A short shaft takes the torque of a robot's gearmotor to its track wheel and carries that wheel between two bearings. Distances are from the wheel's middle, outward positive, in mm.

- Coupling: bore 8.03, its outer end at -25.5. The shaft must reach at least 8 into it and end by its first slit, at -34. Two M4 set screws hold it, one of which must find a flat.
- Bearings: 608, bore 8, from -16.5 to -9.5 and from 9.5 to 16.5. The inner one is pressed on first; the outer one slides on last.
- Wheel: aluminium hub from -6.5 to 6.5, bore 10, driven by a 3 x 3 x 10 round-ended key that stands 1.2 proud.
- A loose spacer fills 6.5 to 9.5.
- An M4 screw with a 12 mm washer clamps wheel, spacer and outer bearing from the outer end.
- Peak torque 1.7 N m; about 60 rpm; dry rooms.

Quantity: 600 a year.

Parts slide on from both ends, so the shaft is thickest in the middle. A collar from -9.5 to -6.5 mm is the stop for both sides. It is 12 mm across where it meets the bearing, to touch only the inner ring, and 16 mm where it bears on the softer aluminium hub.

The inner journal is 8.005 mm for a light press. The outer one is 7.995 mm, so its bearing slides on. The wheel's seat is 9.98 mm. All three are ground between centres after turning, which keeps them on one axis. Stainless steel 303 turns well and needs no plating on ground seats.

The hub seat and the outer end each stop 0.3 mm short, so the M4 screw clamps the stack and not the shaft. The keyseat is 1.8 mm deep. A flat 0.5 mm deep and 8 mm long takes the set screw.

Torsion in the 8 mm journal is 16 x 1,700 / (π x 8³) = 17 MPa.

CAD program (build123d, mm):

```python
"""Drive shaft, along z, outward positive. z = 0 is its end in the coupling, at -34 from the wheel's middle.
SHAFT_START, SHAFT_END, KEY_AT and the names in _X are measured from the robot's middle, where the wheel's middle lies at 125.5."""

import math
from build123d import *

EDGE, SMALL_EDGE = 0.5, 0.3  # lead-in chamfers
HULL_W = 204
SIDE_X = HULL_W / 2
SIDE_T = 5
OUTER_X = 144
SHAFT_D = 8
BEARING_W = 7
JOURNAL_D, SLIP_D = SHAFT_D + 0.005, SHAFT_D - 0.005  # k5 under a pressed inner ring, h6 under a clamped one
COLLAR_D = 12
HOUSING_H = 9
SHAFT_START = 91.5
INNER_BEARING_X = SIDE_X + SIDE_T + HOUSING_H - BEARING_W
OUTER_BEARING_X = OUTER_X - HOUSING_H
COLLAR_L, HUB_L, HUB_BORE, HUB_PLAY = 3, 13, 10, 0.02
FACE_D, COLLAR_STEP = 16, 1  # collars and spacers are this wide where they bear on aluminium, and step down to the bearing's ring
HUB_X = INNER_BEARING_X + BEARING_W + COLLAR_L
SHAFT_END = OUTER_BEARING_X + BEARING_W
END_GAP = 0.3  # the end screws clamp the stack, not the shaft's end
END_THREAD, END_HOLE = 11, 13  # M4
CENTRE_D, TAPPED_CENTRE_D, CENTRE_ANGLE = 3, 5, 60  # centre holes
KEY_W = 3
KEY_L = 10
KEY_SEAT = 1.8
FLAT, FLAT_L = 0.5, 8


def turned(profile):
    """Half section of a round piece from (diameter, z) corners, to revolve about z."""
    with BuildSketch(Plane.XZ) as section:
        Polygon(*[(d / 2, z) for d, z in profile], align=None)
    return section.sketch


def centre_depth(d):
    return d / 2 / math.tan(math.radians(CENTRE_ANGLE / 2))


def spindle(profile, both_ends=False):
    """A shaft from its (diameter, z) corners, with a centre hole in each end, and M4 in the outer end or in both."""
    start, end, near = profile[0][1], profile[-1][1], TAPPED_CENTRE_D if both_ends else CENTRE_D
    with BuildPart() as body:
        revolve(turned([(0, start + centre_depth(near)), (near, start), *profile, (TAPPED_CENTRE_D, end), (0, end - centre_depth(TAPPED_CENTRE_D))]), Axis.Z)
        with Locations(*[(0, 0, z) for z in ((start, end) if both_ends else (end,))]):
            Hole(4 / 2, END_THREAD)
            Hole(3.3 / 2, END_HOLE)
    return body.part


def drive_shaft_profile(stock=0):
    """(diameter, z) from the coupling's end outward; stock is left on the ground seats."""
    collar, hub, end = HUB_X - COLLAR_L - SHAFT_START, HUB_X - SHAFT_START, SHAFT_END - END_GAP - SHAFT_START
    d, seat, slip, step = JOURNAL_D + stock, HUB_BORE - HUB_PLAY + stock, SLIP_D + stock, hub + HUB_L - END_GAP
    return [(d - 2 * EDGE, 0), (d, EDGE), (d, collar), (COLLAR_D, collar), (COLLAR_D, collar + COLLAR_STEP), (FACE_D, collar + COLLAR_STEP),
            (FACE_D, hub), (seat, hub), (seat, step - SMALL_EDGE), (seat - 2 * SMALL_EDGE, step), (slip, step), (slip, end - EDGE), (slip - 2 * EDGE, end)]


KEY_AT = HUB_X + HUB_L / 2 - END_GAP / 2

blank = spindle(drive_shaft_profile())
with BuildPart() as shaft:
    add(blank)
    with BuildSketch(Plane.YZ.offset(HUB_BORE / 2 - KEY_SEAT)):
        with Locations((0, KEY_AT - SHAFT_START)):
            SlotOverall(KEY_L, KEY_W, rotation=90)
    extrude(amount=KEY_W, mode=Mode.SUBTRACT)
    with Locations((SHAFT_D / 2 - FLAT, 0, 0)):
        Box(SHAFT_D, SHAFT_D, FLAT_L, align=(Align.MIN, Align.CENTER, Align.MIN), mode=Mode.SUBTRACT)

result = shaft.part
```
